A fishing reel warns of running line by a toothed wheel on its spindle, which flicks a sprung tongue. Design the wheel.

- Seat: a knurled length of spindle, 5.08 mm across the knurl and 4 mm long, ending at an 8 mm shoulder. Heights count from that shoulder.
- The tongue is 1.5 mm thick and lies at heights 0.3 to 1.8. Its wedge-shaped tip, about 92° with a 0.6 mm round, points at the axis.
- Switched on, the tip stands 5.9 mm from the axis; switched off, 9.4 mm.
- It must click alike in both directions, at least eight times a turn, and never touch the tongue when off.
- A fixed wall lies at height 2.0.
- Wet with sea water at times. 20,000 a year.

The wheel must turn either way past a pointed tongue, so its teeth are symmetrical: ten of them, one click every 36°.

I stamp it from 1.5 mm 304 stainless, then tumble and passivate it against salt water. On the shoulder it overlaps the tongue by 1.2 mm of thickness and clears the wall by 0.5.

The rounded points reach a radius of 7.3 mm. That gives 1.4 mm of overlap with the tongue when on and 2.1 mm of clearance when off. The valleys lie at 5.05 mm, so the tip never bottoms. All corners have a 0.7 mm radius, which the die can hold and the tongue can slide over.

The 5.0 mm bore presses onto the 5.08 mm knurl, and 2.5 mm of metal remains between bore and valley.

CAD program (OpenSCAD, mm):

```openscad
// Click ratchet.

$fn = 96;

click_d = 15;
click_root = 9;
click_bore = 5;
click_teeth = 10;
click_t = 1.5;
click_fillet = 0.7;

eps = 0.01;

function polar(r, angle) = [r * cos(angle), r * sin(angle)];

step = 360 / click_teeth;
outline = [
    for (k = [0 : click_teeth - 1])
        for (p = [[click_root / 2, 0], [click_d / 2 + 1.6, step / 2]])
            polar(p[0], k * step + p[1])
];

// Rounds the outer corners, then the inner ones.
module rounded(r) {
    offset(r = -r) offset(delta = r)
        offset(r = r) offset(delta = -r)
            children();
}

difference() {
    linear_extrude(height = click_t)
        rounded(click_fillet)
            polygon(outline);

    translate([0, 0, -eps])
        cylinder(d = click_bore, h = click_t + 2 * eps);
}
```
